Two capillaries, 1.55 to 1.62 mm outside with a 0.25 mm bore, are joined in line by this chromatograph union body, which carries solvents at 1,200 bar, is autoclaved at 121 C and may add 0.5 microlitres between the tube ends. Measured from each end face, it takes a 10-32 UNF nut in thread full to 5 mm, and a ferrule on a 40 degree cone that is 4.1 mm across at 5 mm deep; the ferrule's tip lands about 8.1 mm deep, its seal is at most 2 mm across, and the tube stops 2 to 3.3 mm beyond it. A 1/4, 5/16 or 3/8 in open spanner holds the body against 2 N m, a 5 mm wide clip grips its middle at 7.0 to 7.5 mm diameter, gloved fingers need 7 mm of grip either side, and 20,000 a year are wanted, within 31 mm and 12 g.

Pressure settles the metal. At 1,200 bar the wall round the 2 mm sealing ring reaches 222 MPa, more than annealed 316 bears, so the body is turned from strain-hardened 316 hexagon bar with a yield of 515 MPa. The bar's 7.94 mm flats fit the 5/16 in spanner as drawn.

Each port is finished in one chucking, to keep seat and thread in line. The 4.1 mm core runs to 6.45 mm to give the tap room, and a 90 degree lead-in steers the tube into the seat. A 1.65 mm pilot centres the tube, and its flat floor at 10.2 mm stops it.

At 28 mm long, the body keeps 8.7 mm of full hexagon each side of a 7.3 mm neck, whose shoulders stand at either end of the clip. The web between the ports is then 7.6 mm. Its spark-eroded 0.25 mm hole matches the tubes and holds 0.37 microlitres; a 0.4 mm hole would hold 0.96.

The model, in OpenSCAD:

```openscad
// Body.

$fn = 96;

LENGTH = 28;
ACROSS_FLATS = 7.94;  // takes a 5/16 in spanner
CORNER_D = 8.8;  // the hexagon's corners are turned to narrow lands
FACE_D = 7.7;
END_CHAMFER = (CORNER_D - FACE_D) / 2;  // 45 degrees
WAIST_D = 7.3;
WAIST_LENGTH = 6.4;
SHOULDER = (CORNER_D - WAIST_D) / 2;  // 45 degrees
ROOT_R = 0.5;
LAND_R = 1;  // blends each land into its chamfer and its shoulder
MOUTH_D = 5.7;  // 90 degree countersink
THREAD_D = 4.83;
PITCH = 0.794;
THREAD_DEPTH = 5;  // of full thread; the seat lies on the standard's cone, which leaves the core at this depth
RUN_OUT = PITCH;  // part-cut thread beyond it, which takes the nut's chamfered nose
CORE_D = 4.1;  // tap drill
CORE_DEPTH = 6.45;
LEAD_IN_ANGLE = 90;  // included; steers the tube from the core into the seat
SEAT_ANGLE = 40;  // included; a ferrule's tip seals on this cone about 8.1 deep
SEAT_END_D = 1.87;  // the least that a boring bar enters at this depth
SEAT_END_R = 0.4;  // from there the bar's nose rounds the cone into the pilot, 0.05 proud at most
PILOT_D = 1.65;  // centres the tube
PORT_DEPTH = 10.2;  // to the flat floor that stops the tube, 2.1 past the ferrule's tip
THROUGH_D = 0.25;  // holds 0.37 microlitres between the two floors
END = LENGTH / 2;
MOUTH_DEPTH = (MOUTH_D - THREAD_D) / 2;
SEAT_SLOPE = tan(SEAT_ANGLE / 2);
LEAD_IN_SLOPE = tan(LEAD_IN_ANGLE / 2);
SEAT_START = CORE_DEPTH + (CORE_DEPTH - THREAD_DEPTH) * SEAT_SLOPE / (LEAD_IN_SLOPE - SEAT_SLOPE);  // where the lead-in meets the cone
SEAT_D = CORE_D - 2 * (SEAT_START - THREAD_DEPTH) * SEAT_SLOPE;
SEAT_DEPTH = THREAD_DEPTH + (CORE_D - SEAT_END_D) / 2 / SEAT_SLOPE;  // where the straight cone ends
FOOT_DEPTH = SEAT_DEPTH + SEAT_END_R * (1 - sin(SEAT_ANGLE / 2));  // of the rounding, if the pilot didn't cut it short
WEB = LENGTH - 2 * PORT_DEPTH;
BLEND = tan(45 / 2);  // from a 45 degree corner to its fillet's tangent point, per unit of radius
eps = 0.01;

function arc(centre, r, from, to, steps = 14) =
    [for (i = [0 : steps])
        let (a = from + (to - from) * i / steps)
        centre + r * [cos(a), sin(a)]];

// Hexagon bar
module bar() {
    rotate([90, 0, 90])
        linear_extrude(LENGTH + 2 * eps, center = true)
            circle(r = ACROSS_FLATS / 2 / cos(30), $fn = 6);
}

// Half of the turned outline, as [radius, distance from the middle]
module half_outline() {
    polygon(concat(
        [[0, 0], [0, END], [FACE_D / 2, END]],
        arc([CORNER_D / 2 - LAND_R, END - END_CHAMFER - BLEND * LAND_R], LAND_R, 45, 0),
        arc([CORNER_D / 2 - LAND_R, WAIST_LENGTH / 2 + SHOULDER + BLEND * LAND_R], LAND_R, 0, -45),
        arc([WAIST_D / 2 + ROOT_R, WAIST_LENGTH / 2 - BLEND * ROOT_R], ROOT_R, 135, 180),
        [[WAIST_D / 2, 0]]
    ));
}

// Turned outline: waist, shoulders, corner lands and end chamfers
module outline() {
    rotate([0, 90, 0])
        rotate_extrude() {
            half_outline();
            mirror([0, 1]) half_outline();
        }
}

// Port: countersink, thread, run-out, plain bore, lead-in and seat, then the pilot
module port() {
    rotate_extrude() {
        polygon(concat(
            [
                [0, END + eps],
                [MOUTH_D / 2, END + eps],
                [MOUTH_D / 2, END],
                [THREAD_D / 2, END - MOUTH_DEPTH],
                [THREAD_D / 2, END - THREAD_DEPTH],
                [CORE_D / 2, END - THREAD_DEPTH - RUN_OUT],
                [CORE_D / 2, END - CORE_DEPTH],
                [SEAT_D / 2, END - SEAT_START]
            ],
            arc([SEAT_END_D / 2 - SEAT_END_R * cos(SEAT_ANGLE / 2),
                 END - SEAT_DEPTH + SEAT_END_R * sin(SEAT_ANGLE / 2)],
                SEAT_END_R, -SEAT_ANGLE / 2, -90),
            [[0, END - FOOT_DEPTH]]
        ));
        translate([0, END - PORT_DEPTH])
            square([PILOT_D / 2, PORT_DEPTH + eps]);
    }
}

difference() {
    intersection() {
        bar();
        outline();
    }

    // Both ports
    for (a = [-90, 90])
        rotate([0, a, 0]) port();

    // Through hole
    rotate([0, 90, 0])
        cylinder(d = THROUGH_D, h = WEB + 2 * eps, center = true);
}
```
